A glass-fibre bandage holds the magnets on a motor's rotor. Its two edges end on metal rims and could fray or lift there, so each edge needs a cover.

Distances run outward from the end of the magnet stack:
- The rim is 76.4 mm outside and 70 mm inside, from 2.5 to 6 mm.
- The bandage on it is 0.3 mm thick and stops at 5.5 mm.
- The finished rotor is pushed through a stator bore of 80 mm, without touching.
- Beyond the stack the winding leaves a bore of 81.1 mm.

It turns at up to 4,000 rpm at about 120 °C, close to strong magnets whose flux it must not divert. 6,000 a year.

The room is a thin annulus: the bandage is 77 mm across and the stator 80 mm. The ring is 79 mm outside, so it passes the bore with 0.5 mm all round, and 77.1 mm inside, which leaves 0.05 mm for the adhesive. That makes a wall of 0.95 mm.

A 1 mm lip turns inward to 70 mm at the outer end. It butts on the end of the rim, sets the ring's place without a gauge, and closes over the bandage's cut edge. The skirt behind it is 3.5 mm long and covers the rim's full length. Its mouth opens to 77.6 mm over the first 0.5 mm, so that it does not scrape up the glass as it goes on.

Stainless 304 is practically non-magnetic and leaves the magnets' flux alone. Turning from tube suits a thin ring with an inner lip. Its own spin loads it by only 7,900 × 0.039² × 419² = 2 MPa.

The model, in CadQuery:

```python
"""Bandage ring. Its mouth lies on z = 0, which is 2.5 mm out from the end of the magnet stack; z runs outward."""

import cadquery as cq

BANDAGE_T = 0.3
GLUE_GAP = 0.05
RIM_D = 76.4
RIM_BORE = 70
BAND_T, BAND_L = 1, 4.5

BAND_R = RIM_D / 2 + BANDAGE_T
BAND_INSIDE = [(BAND_R + 0.3, 0), (BAND_R + GLUE_GAP, 0.5), (BAND_R + GLUE_GAP, BAND_L - BAND_T), (RIM_BORE / 2, BAND_L - BAND_T), (RIM_BORE / 2, BAND_L)]

result = (
    cq.Workplane("XZ")
    .polyline([*BAND_INSIDE, (BAND_R + BAND_T, BAND_L), (BAND_R + BAND_T, 0)])
    .close()
    .revolve(360, (0, 0, 0), (0, 1, 0))
)
```
